Design the bottom member of a three-limb transformer core, which carries flux between the limbs. It works at 50 Hz with 11.55 V a turn, day and night, so iron loss counts. Quantity: 500 a year.

The limbs stand at x = 0 and ±435 mm. Each is a stack of 0.3 mm sheets in six packets, symmetrical front to rear. From the middle outward they are 180, 170, 155, 135, 115 and 95 mm wide, and end at depths of 50, 64, 77, 89, 98 and 106 mm. The limbs' sheets meet yours in one plane: the outer ones end in 45° mitres, the centre one in a 90° point that reaches your axis. These ends are staggered in height, two sheets at a time: 8 and 4 mm low, level, then 4 and 8 mm high, and so on from the middle outward.

Clamps press on the front and rear faces, 106 mm from the middle. Stud sleeves pass the ends 529 mm from the middle. Two seats below, at x = ±410, carry the core's 1,120 kg.

Flux must turn from limb to yoke without crossing the grain for long, so the joints are mitred at 45°. The sheets are 0.3 mm grain-oriented steel, sheared, with a V notch in the upper edge that takes the centre limb's point down to the axis.

The six packets repeat the limbs' widths and depths, so every sheet meets one of its own width. At 96% fill the section is 323 cm². The flux density is 11.55 / (4.44 × 50 × 0.0323) = 1.61 T, the same as in the limbs, and no part of the circuit saturates first.

The joints are staggered in five steps of 4 mm. Flux can then pass a gap through the neighbouring sheets.

The longest sheets measure 1,050 mm along the lower edge, flush with the outer limbs. No sheet is drilled: the clamps hold the stack from outside, and a hole would cost section.

CAD program (build123d, mm):

```python
"""Lower yoke."""

from build123d import *

LIMB_PITCH = 435
PACKETS = ((180, 50), (170, 64), (155, 77), (135, 89), (115, 98), (95, 106))  # sheet width and half stack, 323 cm2 net
CORE_W = PACKETS[0][0]
WINDOW_H = 790
LAP_STEPS, LAP_STEP = 5, 4  # the stagger of the step-lap joints
YOKE_PITCH = WINDOW_H + CORE_W


def yoke_sheet(h, lap):
    """Mitred at both ends, with a V notch for the centre limb in its upper edge."""
    end = LIMB_PITCH + lap
    return [(-end - h, -h), (end + h, -h), (end - h, h), (h - lap, h), (0, lap), (lap - h, h), (h - end, h)]


sheet = yoke_sheet

with BuildPart() as stack:
    start = 0
    for width, end in PACKETS:
        book = (end - start) / LAP_STEPS  # the steps repeat every ten sheets, and are drawn once in each packet
        for step in range(LAP_STEPS):
            with BuildSketch(Plane.XZ.offset(start + step * book)):
                Polygon(*sheet(width / 2, (step - LAP_STEPS // 2) * LAP_STEP), align=None)
                Rectangle(2 * LIMB_PITCH + width, YOKE_PITCH + width, mode=Mode.INTERSECT)  # the tips are clipped at the core's corners
            extrude(amount=book)
        start = end
    mirror(about=Plane.XZ)

result = stack.part
```
